- Centres a circuit board on a robot joint's output tube while the board is screwed down, and afterwards steadies the tube's free end.
- Datum: the board's underside, on the tube's axis; z points up through the board.
- Tube: ground steel, 15 mm outside, turning at up to 178°/s.
- Board: 17.5 mm hole, 1.6 mm thick. The part is fixed to it for good.
- An encoder chip on top of the board starts 9.2 mm from the axis. One underneath starts at 11.7 mm.
- The motor shaft's end spins at z = −2.5, and an encoder ring turns at z = 4.1. Touch neither.
- Side load is slight; no lubrication.
- Quantity: 800 a year.

The encoder chips read well only if the board sits true to the tube, so the bore's play matters most. It is 15.06 mm, 0.06 over the tube. Nylon runs dry on ground steel at this speed, about 23 mm/s at the surface. Turning bore and sleeve in one chucking keeps them concentric.

The sleeve is 17.4 mm outside, which leaves a thin ring for adhesive in the board's hole. It is 2.5 mm long, so it passes the board by 0.9 mm and stays 1.6 mm under the encoder ring.

A 19.5 mm flange, 1 mm thick, sets the depth. It lies under the board, because on top its 9.75 mm radius would run into the chip at 9.2 mm. Below, it clears the motor shaft by 1.5 mm.

The model, in FreeCAD:

```python
"""Tail bush 15."""

import FreeCAD as App
import Part
from FreeCAD import Vector

EDGE = 0.3
TAIL_PLAY, TAIL_BOND, TAIL_FLANGE, TAIL_L = 0.06, 0.1, 1, 2.5
BOARD_BORE = 17.5
TUBE = (13, 15, 16)  # bore, outside, the shaft's bore round it


def section(outline):
    """Half the section of a turned piece."""
    points = [Vector(r, 0, z) for r, z in outline]
    return Part.Face(Part.makePolygon(points + points[:1]))


def tail_bush_outline():
    """Bonded in the drive board's bore, its flange under z = 0. It centres the read heads on the output tube while the board is screwed down,
    and so stands in line with the tube, whose tail it then steadies at the joint's own speed. The motor shaft runs clear of the tube."""
    bore, sleeve, flange = (TUBE[1] + TAIL_PLAY) / 2, (BOARD_BORE - TAIL_BOND) / 2, BOARD_BORE / 2 + TAIL_FLANGE
    return [
        (bore, -TAIL_FLANGE + EDGE),
        (bore + EDGE, -TAIL_FLANGE),
        (flange, -TAIL_FLANGE),
        (flange, 0),
        (sleeve, 0),
        (sleeve, TAIL_L - EDGE),
        (sleeve - EDGE, TAIL_L),
        (bore, TAIL_L),
    ]


result = section(tail_bush_outline()).revolve(Vector(0, 0, 0), Vector(0, 0, -1), 360)
Part.show(result)
```
